- Holds a robot's arm onto its shoulder and turns with it, up to 135° either way. No oil, indoors.
- Datum: the axis, at the face of the fixed servo plate; z outward.
- Screwed on that plate, once the ring lies round it: an aluminium flange, 39.2 mm across, from z 2.55 to 4.1, on a 33 mm neck.
- The arm's plate, 1.5 mm thick, lies at z 5.8. Its four M2 x 6 screws stand on a 23.5 mm radius.
- Between flange and arm plate go a thrust washer and a shim, up to 39.94 mm across. The washer's bore fits the servo's horn, a 21 mm disc that drives the arm's plate, and the ring is to be centred by it. The shim needs centring.
- A fixed wall leans 15° over the plate. It cuts into the room from 21.3 mm off the axis at z 0 to 27 mm at z 1.5.
- A blow on the outstretched arm tilts the joint with 8.4 Nm.
- Axial play about 0.05 mm; 80 a year.

The ring slides dry on aluminium, so it is acetal, turned from bar, with its four M2 threads tapped in a jig.

A lip 2.2 mm thick reaches under the fixed flange and keeps the arm on. It starts at z 0.3, clear of the servo plate, and ends at z 2.5, which leaves the 0.05 mm of play. Tilt pulls on one side of the lip with about 8.4 Nm / 36.6 mm = 230 N. Spread over a quarter of the track, 73 mm², that is 3.2 MPa.

Above the lip, a 40 mm pocket fits round the washer, which centres the ring on the horn. The pocket also centres the shim. The 33.5 mm bore has 0.25 mm of room round the neck, so it runs free and only stops a blow.

An outside of 54 mm leaves 2.5 mm on both sides of the threads. At that size a square edge would hit the leaning wall. A bevel from 42 mm, 1.9 mm high at the rim, clears it by about 0.4 mm in every position.

The part in build123d (millimetres):

```python
"""Shoulder ring. z = 0 is the lip's lower face, 0.3 above the servo plate."""

from collections import namedtuple
from math import acos, atan2, cos, pi, radians, sin
from build123d import *

T = 1.5                             # thickness of the servo plate
M2 = 2
LEAD_IN = 0.3
HORN_TOP = 7
HORN_FLOAT = 0.3                    # more than the heights of horn and spline stray
RING_STACK = HORN_TOP + HORN_FLOAT  # from the servo's top face to the turning plate
RING_LIFT = 0.3
RING_D, RING_T = 54, RING_STACK - T - RING_LIFT
RING_BORE, RING_POCKET, RING_LIP, RING_CIRCLE = 33.5, 40, 2.2, 23.5
RING_BEVEL, RING_RELIEF = 42, 1.9   # a shoulder ring is bevelled from this diameter and so far, to clear the leaning wall
RING_HOLES = [(RING_CIRCLE * cos(radians(a)), RING_CIRCLE * sin(radians(a))) for a in range(45, 360, 90)]
Lobe = namedtuple("Lobe", "x y r")


def outline(*corners):
    """A face, counter-clockwise through corners (x, y), rounded corners (x, y, radius) and round Lobes."""
    rings = [(Vector(c[0], c[1]), c.r if isinstance(c, Lobe) else 0) for c in corners]
    normals = []
    for (p, r), (q, s) in zip(rings, rings[1:] + rings[:1]):
        normals.append(atan2((q - p).Y, (q - p).X) - acos((r - s) / (q - p).length))
    out = lambda angle: Vector(cos(angle), sin(angle))
    bends = []
    for k, (corner, (centre, _)) in enumerate(zip(corners, rings)):
        before, radius = normals[k - 1], corner[2] if len(corner) > 2 else 0
        sweep = (normals[k] - before) % (2 * pi)
        if not isinstance(corner, Lobe):
            if sweep > pi:
                sweep, radius = sweep - 2 * pi, -radius
            centre -= out(before + sweep / 2) * (radius / cos(sweep / 2))
        bends.append([centre + out(before + sweep * f) * radius for f in ((0, 0.5, 1) if radius else (0,))])
    edges = []
    for bend, following in zip(bends, bends[1:] + bends[:1]):
        if len(bend) > 1:
            edges.append(Edge.make_three_point_arc(*bend))
        edges.append(Edge.make_line(bend[-1], following[0]))
    return Face(Wire(edges))


bevel_from = RING_BEVEL
bevel = RING_RELIEF

bore, pocket, rim = RING_BORE / 2, RING_POCKET / 2, RING_D / 2
with BuildPart() as ring:
    with BuildSketch(Plane.XZ):
        add(outline((bore + LEAD_IN, 0), (bevel_from / 2, 0), (rim, bevel), (rim, RING_T - LEAD_IN), (rim - LEAD_IN, RING_T), (pocket + LEAD_IN, RING_T),
                    (pocket, RING_T - LEAD_IN), (pocket, RING_LIP), (bore + LEAD_IN, RING_LIP), (bore, RING_LIP - LEAD_IN), (bore, LEAD_IN)))
    revolve(axis=Axis.Z)
    with Locations(*RING_HOLES):
        Hole(M2 / 2)

result = ring.part
```
